Inside a robot's hollow base, two cable bundles come in from the back, bow out in a loop and rise into a vertical tube. They must not lie on the shop floor or chafe as the robot turns. Sizes are in mm from the tube's axis and the floor.
- The tube: Ø100, lower end 196 up.
- A tunnel from the back: 336 wide, from 28 to 188 high. Its floor ends at a round opening of radius 267 about the axis; inside that the base is open to the ground.
- Fixing: two M6 threads in the tunnel's floor, 280 behind the axis, 112 apart. The same screws hold a cable clamp on top.
- It goes in through the tunnel after the base is bolted down.
- Bundles of about 5 kg; some water and chips get in. Fitters reach in by hand. It won't fit our edge tumbler.
- 3,000 a year.

The cables need a floor where the base has none, held from one end only. A flat sheet would sag, so I fold a trough: 3 mm mild steel, 276 mm wide inside, with 60 mm sides that make it stiff. The lips turn outward, so that over the sides the bundles rub on a bend and not on a cut edge.

Over the lips it is 324 mm wide and slides through the 336 mm tunnel. Its 440 mm run from 310 behind the axis to 130 ahead of it, so it passes well under the tube and leaves the loop room to bow.

The two clamp screws hold it too, through 6.6 mm holes. A matching pair at the free end lets water out.

It is laser-cut and takes four bends on the brake. As the tumbler can't take it, its edges are broken on the mill before it is painted.

The model, in OpenSCAD:

```openscad
/*
Cable tray, drawn upside down: y points down from the top of the lips, and z to the back.

The origin lies 90 behind the tube's axis and 91 above the floor. The cut edges are drawn sharp; they are broken 0.4.
*/

$fn = 96;

CLEAR = 6.6; // M6
BASE_SPAN = 112;
BASE_FEET = [-BASE_SPAN / 2, BASE_SPAN / 2];
BASE_CLAMP = 280;

SHEET = 3;
// a trough with turned-out lips keeps the bundles under the cable tube and off the floor
TRAY_ROOM = [276, 60];
TRAY_LENGTH = 440;
TRAY_AT = 90;

eps = 0.01;

function polar(r, angle, at = [0, 0]) = at + r * [cos(angle), sin(angle)];

function arc(r, from, to, at) =
    let (steps = $fn / 4)
    [for (i = [0 : steps]) polar(r, from + (to - from) * i / steps, at)];

// Half of a hat section over a room of inside x rise, with feet span apart.
module half_hat(inside, rise, span, thick) {
    end = span / 2 + 10;
    inner = thick;
    outer = 2 * thick;
    top_bend = [inside / 2 - inner, rise - inner];
    lip_bend = [inside / 2 + outer, outer];

    polygon(concat(
        [[-eps, rise + thick]],
        arc(outer, 90, 0, top_bend),
        arc(inner, 180, 270, lip_bend),
        [[end, thick], [end, 0]],
        arc(outer, 270, 180, lip_bend),
        arc(inner, 0, 90, top_bend),
        [[-eps, rise]]
    ));
}

module hat(inside, rise, span, thick, width) {
    linear_extrude(width, center = true, convexity = 4)
        union() {
            half_hat(inside, rise, span, thick);
            mirror([1, 0]) half_hat(inside, rise, span, thick);
        }
}

difference() {
    hat(TRAY_ROOM[0], TRAY_ROOM[1], TRAY_ROOM[0] + 28, SHEET, TRAY_LENGTH);

    // the pair of holes at its free end drains it
    for (u = BASE_FEET, s = [1, -1])
        translate([u, TRAY_ROOM[1] - eps, s * (BASE_CLAMP - TRAY_AT)])
            rotate([-90, 0, 0])
                cylinder(h = SHEET + 2 * eps, d = CLEAR);
}
```
